The back of a laboratory pump needs a plate for mains, cooling and remote control. Datum: outer face, chassis floor, centreline; x is positive to the right seen from the pump's front.

- Two M4 floor studs at x ±52, 20 mm forward.
- Case ears behind the plate, M3 screws at x ±51, 99 up.
- Snap-in mains inlet for 1.5 mm sheet: opening 27.5 x 47.5 mm, centred x -28, 72 up. Its plug, 58 up, is pushed with 50 N.
- Fan 40 mm square, screws on a 32 mm square, centred x 26, 74 up. No 2.5 mm probe may enter.
- 15-pin D-sub, mounted from inside: opening 28.5 x 11.4 mm, centred x 26, 30 up; screw posts at ±16.66.
- M4 earth stud at x -22, 30 up.
- The case opening shows 112 x 92 mm, centred x 0, 58 up.
- Number needed: 3,000 a year.

The inlet's snaps settle the thickness at 1.5 mm. Galvanised steel conducts, so one pressed-in stud can earth the plate. Laser cutting makes the odd-shaped openings without special punches, and one bend forms the 28 mm foot.

The plate is 124 x 114 mm, so it reaches behind the edges of the 112 x 92 mm case opening on all sides.

A plate held only at its foot would rock when the mains lead is plugged in. Two clinch nuts near the top tie it to the case ears. Supported at both ends, it sees 50 x 58 x 41 / 99 = 1,200 N mm. About 70 mm of sheet remains beside the openings at that height, with a section modulus of 26 mm³, so the stress is about 46 MPa.

The fan guard is cut into the plate itself: nine slots, 2 mm wide at 4 mm pitch, within a 36 mm circle. They stop the 2.5 mm probe and save a separate grille.

The model, in OpenSCAD:

```openscad
// Rear panel.

$fn = 96;
eps = 0.01;

M4_CLEAR = 4.5;

function pair(x, y) = [[-x, y], [x, y]];
function square_corners(pitch) = concat(pair(pitch / 2, -pitch / 2), pair(pitch / 2, pitch / 2));

WALL = 3;
BELLY = 10;
VENT_W = 2;
SHEET = 1.5;  // bent at a radius of its thickness
CHASSIS_T = 3;
FLOOR_Z = BELLY + WALL;
DECK_Z = FLOOR_Z + CHASSIS_T;
REAR_SCREWS = pair(51, 115);
PLATE_W = 124;
PLATE_H = 114;
PLATE_FOOT = 28;
PLATE_CORNER_R = 4;
PLATE_STUDS = pair(52, 20);
FAN_AT = [26, 74];
FAN_HOLES = square_corners(32);
INLET_AT = [-28, 72];
INLET_CUT = [27.5, 47.5];
INLET_R = 1;
PORT_AT = [26, 30];  // D-sub, size A
PORT_HOLES = pair(16.66, 0);
PORT_CUT = concat(pair(12.9, -5.7), pair(-14.9, 5.7));
PORT_R = 3.3;
EARTH_AT = [-22, 30];
NUT_SHANK = 4.2;  // M3

function arc(centre, r, from, to, steps = 24) =
    [for (i = [0 : steps])
        let (a = from + (to - from) * i / steps)
        centre + r * [cos(a), sin(a)]];

module circles(places, d) {
    for (place = places) translate(place) circle(d = d);
}

module rounded(r) {
    offset(r = r) offset(delta = -r) children();
}

module slot(length, width) {
    hull() circles(pair((length - width) / 2, 0), width);
}

// A flange that starts at y = 0, with its two far corners rounded.
module flange(width, length, r = PLATE_CORNER_R) {
    hull() {
        translate([-width / 2, 0]) square([width, length - r]);
        circles(pair(width / 2 - r, length - r), 2 * r);
    }
}

// The bent sheet's section, with the wall along x and the foot along y.
module section(height, foot, t) {
    bend = [2 * t, 2 * t];
    polygon(concat(
        arc(bend, 2 * t, 180, 270),
        [[height, 0], [height, t]],
        arc(bend, t, 270, 180),
        [[t, foot], [0, foot]]
    ));
}

// A sheet that stands in XY on a foot along z.
// The first child is the wall's holes, the second is the foot's, drawn as x and z.
module angle_plate(width, height, foot, t = SHEET) {
    difference() {
        intersection() {
            rotate([90, 0, 90])
                linear_extrude(width, center = true) section(height, foot, t);
            linear_extrude(foot) flange(width, height);
            translate([0, height, 0]) rotate([90, 0, 0])
                linear_extrude(height) flange(width, foot);
        }
        translate([0, 0, -eps])
            linear_extrude(t + 2 * eps) children(0);
        translate([0, t + eps, 0]) rotate([90, 0, 0])
            linear_extrude(t + 2 * eps) children(1);
    }
}

module wall() {
    translate(FAN_AT) {
        circles(FAN_HOLES, M4_CLEAR);
        for (v = [-16 : 4 : 16])  // 2 mm slots keep out a 2.5 mm probe
            translate([0, v]) slot(round(2 * sqrt(18 * 18 - v * v)), VENT_W);
    }
    translate(INLET_AT) rounded(INLET_R) square(INLET_CUT, center = true);
    translate(PORT_AT) {
        rounded(PORT_R) polygon(PORT_CUT);
        circles(PORT_HOLES, 3.2);
    }
    circles([EARTH_AT], 4);
    circles([for (p = REAR_SCREWS) [p[0], p[1] - DECK_Z]], NUT_SHANK);
}

angle_plate(PLATE_W, PLATE_H, PLATE_FOOT) {
    wall();
    circles(PLATE_STUDS, M4_CLEAR);
}
```
